- Main half of a drone's battery case; a flat lid, 0.95 mm thick, closes its open top. It slides into the craft by hand and must lock and release without tools.
- Holds a cell of 30 x 52 x 10 mm, which swells slightly with age. Ahead of it a circuit board of 29.4 x 10.4 x 0.8 stands upright across the case, its front face 5.2 mm behind the case's front. The board has an 11 mm wide power socket facing forward, charging lights, and a USB socket facing one side. Ribs under the lid hold the board's top edge.
- Datum: front stop in the craft, and the rails under the pack.
- The way in is 32.8 wide and 13.2 high. From 39.3 mm behind the stop it widens to 43 mm, but only higher than 3.9 mm above the rails.
- Two fixed catches face forward 62.6 mm behind the stop, their tips 20.4 mm either side of centre.
- Hand loads: up to 50 N in or out.
- 100,000 a year.

The lock has to be sprung, and a moulded latch costs nothing extra, so tray and latches are one injection moulding in ABS.

The case is 32.4 x 63 x 11.85 mm with 1.05 mm walls. That leaves 0.8 mm above the cell for swelling. Small ribs hold the board against the socket's push and pull, and windows open the walls at the socket, lights and USB.

Each latch is an arm 2.8 mm thick and 7.5 high, high enough to run in the wide part of the way. Its barb hooks the catch by 0.9 mm. Pressed at the ribbed pad, about 31 mm from the root, it lets go at 5 to 6 N, which two fingers manage easily. The pads reach 17 mm behind the case. A gap of 1.3 mm between arm and case lets the barb clear, and then the case's corner stops a hard pinch before the root is overstrained.

A 0.8 mm chamfer round the floor leads the pack in.

CAD program (CadQuery, mm):

```python
"""Battery tray, open side up, its front facing -Y. Origin: mid-width, 25 mm behind the case's front, on its underside."""

import math
import cadquery as cq

DRAFT = 0.6
CASE_WIDE, CASE_FRONT, CASE_BACK, CASE_HIGH, CASE_WALL, CASE_R = 32.4, -25, 38, 11.85, 1.05, 2
CASE_FLOOR = 1.05
CASE_CHAMFER = 0.8
PACK_BOARD = (29.4, 10.4, 0.8)
PACK_BOARD_Y = -19
PACK_BOARD_FACE = PACK_BOARD_Y - PACK_BOARD[2]
KEEPER_HIGH, KEEPER_THICK, KEEPER_X, CHARGE_LIGHT_X = 1.2, 1.1, 7.2, -11.4
LATCH_ROOT, LATCH_X, LATCH_THICK, LATCH_TIP, LATCH_HIGH = 18, 17.5, 2.8, 55, 7.5
GRIP_FROM, GRIP_THICK, GRIP_RIBS, GRIP_LIP = 46, 2, (47.5, 50), 1.2  # finger pads, which stand out behind the craft's body
BARB_Y = 37
BARB = 1
BARB_RAMP = 6
BAY_BACK = 39.5
PACK_SOCKET = (11, 6, 5)
PACK_SOCKET_UP = 2.1


def tan(degrees):
    return math.tan(math.radians(degrees))


def drafted(outline, root, tip, draft=DRAFT):
    """Extrudes an outline from the height root to the height tip, narrowing by the draft."""
    narrow = outline.offset2D(-abs(tip - root) * tan(draft), "intersection")[0]
    prism = cq.Solid.makeLoft([outline.translate((0, 0, root)), narrow.translate((0, 0, tip))], True)
    return cq.Workplane(obj=prism)


def plan(wide, long, radius=0, at=(0, 0)):
    """The outline of a rectangle, with round corners if a radius is given."""
    sketch = cq.Sketch().rect(wide, long)
    if radius:
        sketch = sketch.vertices().fillet(radius).reset()
    return sketch.faces().val().outerWire().translate((at[0], at[1], 0))


def case_plan(inset=0):
    return plan(CASE_WIDE - 2 * inset, CASE_BACK - CASE_FRONT - 2 * inset, CASE_R - inset, (0, (CASE_FRONT + CASE_BACK) / 2))


def board_keepers():
    """The ribs in tray and lid that hold the battery's board against the push and pull on its power socket."""
    reach = 0.1 + KEEPER_THICK / 2
    return (
        cq.Workplane("XY", origin=(0, 0, CASE_FLOOR / 2))
        .pushPoints([(x, y) for x in (-KEEPER_X, KEEPER_X) for y in (PACK_BOARD_Y + reach, PACK_BOARD_FACE - reach)])
        .rect(2.4, KEEPER_THICK)
        .extrude(CASE_FLOOR / 2 + KEEPER_HIGH)
    )


def tray_windows():
    socket_low = CASE_FLOOR + PACK_BOARD[1] / 2 + PACK_SOCKET_UP - PACK_SOCKET[1] / 2
    return (
        drafted(plan(PACK_SOCKET[0] + 0.4, 2.6, at=(0, CASE_FRONT)), CASE_HIGH + 1, socket_low - 0.1)
        .union(drafted(plan(3.4, 2.6, at=(CHARGE_LIGHT_X, CASE_FRONT)), CASE_HIGH + 1, CASE_HIGH - 3))  # for the charging lights
        .union(drafted(plan(2.6, 3.4, at=(CASE_WIDE / 2, PACK_BOARD_FACE - 1.3)), CASE_HIGH + 1, 1.7))  # for the USB micro-B socket
    )


half, outer, grip = CASE_WIDE / 2, LATCH_X + LATCH_THICK, LATCH_X + GRIP_THICK
root = LATCH_ROOT - LATCH_THICK - 0.4
latch = (
    cq.Workplane("XY")
    .polyline([
        (half - 0.5, root), (outer - 1, root), (outer, root + 1.2), (outer, BARB_Y - BARB_RAMP - 0.4), (outer + BARB, BARB_Y - 0.4), (outer + BARB, BARB_Y), (outer, BARB_Y),
        (outer, BAY_BACK + 1), (grip, GRIP_FROM), *[point for y in GRIP_RIBS for point in ((grip, y - 0.7), (grip + 0.4, y), (grip, y + 0.7))],
        (grip, LATCH_TIP - 1.8), (grip + GRIP_LIP, LATCH_TIP - 1.1), (grip + GRIP_LIP, LATCH_TIP), (LATCH_X, LATCH_TIP),
        (LATCH_X, LATCH_ROOT + 0.4), (LATCH_X - 0.4, LATCH_ROOT), (half - 0.5, LATCH_ROOT),
    ])
    .close()
    .val()
)
latches = drafted(latch, CASE_HIGH, CASE_HIGH - LATCH_HIGH).mirror("YZ", union=True)

room = drafted(case_plan(CASE_WALL), CASE_HIGH, CASE_FLOOR).edges("<Z").chamfer(0.3)
tray = (
    drafted(case_plan(), CASE_HIGH, 0)
    .edges("<Z")
    .chamfer(CASE_CHAMFER)
    .cut(room)
    .union(latches)
    .union(board_keepers())
    .cut(tray_windows())
)

result = tray
```
